- Clamps the rear bearing shield in a motor's tube and carries the end cap.
- Datum: the tube's rear end, forward positive. The tube is Ø29.9, with an M27 × 0.75 thread 5.5 deep, then a Ø27.3 relief up to +7 and a Ø26.1 bore round the shield's flange.
- The shield's Ø26 flange takes the clamping at +8. Its Ø21 boss ends at +3.
- A Ø22 circuit board on the boss must come out with this part in place.
- Wires run through the middle and must not twist during tightening.
- A rubber boot grips round Ø28.5, over 3.2 mm, directly behind the tube.
- The cap's flange lies at −11.5, with a Ø22.24 × 1 spigot and three M2 screws on a 26 mm circle.
- Everything must pass a Ø30 bore.
- Chips and dust outside, dry air inside.
- 300 a year.

Turning the shield itself would wind up the wires, so a separate ring screws in round them. Its load is only its own tightening, so anodised 6061, turned from bar, is enough.

The ring is 19.5 mm long, from the cap to the shield's flange. A 0.2 mm gap stays open at the tube's end, so the thread presses the flange and not the tube. The bore is Ø22.3 at the rear. It fits the cap's spigot and lets the Ø22 board out. In front it widens to Ø23.4, round the boss and the board, which leaves 1.2 mm of wall at the thread's front relief.

Outside, a Ø28.5 step, 3.2 mm long, forms a groove with the tube's end and holds the boot's collar. Behind it the ring is Ø29.9. The three M2 holes for the cap sit in a 3.8 mm wall. They also take a pin spanner, so no slots are needed.

CAD program (build123d, mm):

```python
"""Shield nut. Clamps the rear shield. It turns round the leads without twisting them, and the board comes out through it.

+Z points forward. The solid's z = 0 is the ring's rear face, 11.5 mm behind the tube's rear end.
Names that end in _Z are stations counted from a plane 46 mm in front of the tube's rear end.
"""

from build123d import *

FINE, RELIEF_W = 0.75, 1.5  # fine threads and their reliefs
CLAMP_GAP = 0.2  # stays open at each clamp, so that it bears only on what it holds
REAR_COLLAR_D = 28.5
REAR_COLLAR_L = 3.2
MOTOR_D = 29.9
TUBE_Z = -46
TUBE_THREAD = 27
TUBE_THREAD_L = 5.5
REAR_SHIELD_Z = -43
SHIELD_FLANGE_Z = -38
MOTOR_END_Z = -61
MOTOR_CAP_T = 4.5
CAP_SPIGOT_D = 22.3
CAP_SPIGOT_L = 1
CAP_SCREWS = 3
CAP_PCD = 26
CAP_TAP_DEPTH = 5.2
SHIELD_NUT_Z, SHIELD_NUT_BORE = MOTOR_END_Z + MOTOR_CAP_T - CAP_SPIGOT_L, 23.4


def section(*corners, origin=0):
    """Half section of a round piece: corners are (diameter, z) or (diameter, z, chamfer); the station origin becomes z = 0."""
    points = [Vector(corner[0] / 2, corner[1] - origin) for corner in corners]
    outline = []
    for i, (point, corner) in enumerate(zip(points, corners)):
        neighbours = (points[i - 1], points[(i + 1) % len(points)])
        outline += [point + (other - point).normalized() * corner[2] for other in neighbours] if len(corner) > 2 else [point]
    with BuildSketch(Plane.XZ) as sketch:
        Polygon(*outline, align=None)
    return sketch.sketch


def relief(thread, pitch=FINE):
    """Diameter of the relief behind an outside thread."""
    return thread - 1.6 * pitch


def blind_hole(d, depth, tap_drill=None):
    """Half section of a drilled hole that runs down from z = 0, with its 118 degree point; a tapped one is drilled three pitches deeper."""
    drill = tap_drill or d
    bottom = depth + 3 * (d - drill)
    step = [(d, -depth), (drill, -depth)] if tap_drill else []
    return section((0, 0), (d, 0), *step, (drill, -bottom), (0, -bottom - 0.3 * drill))


def drilling(d, depth, tap_drill=None):
    with BuildPart() as hole:
        revolve(blind_hole(d, depth, tap_drill), Axis.Z)
    return hole.part


shoulder, thread_end, step = TUBE_Z - CLAMP_GAP, TUBE_Z + TUBE_THREAD_L + 0.5, REAR_SHIELD_Z - 1.5
collar = shoulder - REAR_COLLAR_L
with BuildPart() as nut:
    revolve(section((CAP_SPIGOT_D, SHIELD_NUT_Z, 0.2), (MOTOR_D, SHIELD_NUT_Z, 0.2), (MOTOR_D, collar, 0.2), (REAR_COLLAR_D, collar), (REAR_COLLAR_D, shoulder),
                    (relief(TUBE_THREAD), shoulder), (relief(TUBE_THREAD), shoulder + RELIEF_W),
                    (TUBE_THREAD, shoulder + RELIEF_W), (TUBE_THREAD, thread_end), (relief(TUBE_THREAD), thread_end + 0.6), (relief(TUBE_THREAD), SHIELD_FLANGE_Z),
                    (SHIELD_NUT_BORE, SHIELD_FLANGE_Z, 0.3), (SHIELD_NUT_BORE, step), (CAP_SPIGOT_D, step - 0.5), origin=SHIELD_NUT_Z), Axis.Z)
    with PolarLocations(CAP_PCD / 2, CAP_SCREWS, 60), Locations(Rot(180, 0, 0)):
        add(drilling(2, CAP_TAP_DEPTH, 1.6), mode=Mode.SUBTRACT)  # these holes also take the pin spanner

result = nut.part
```
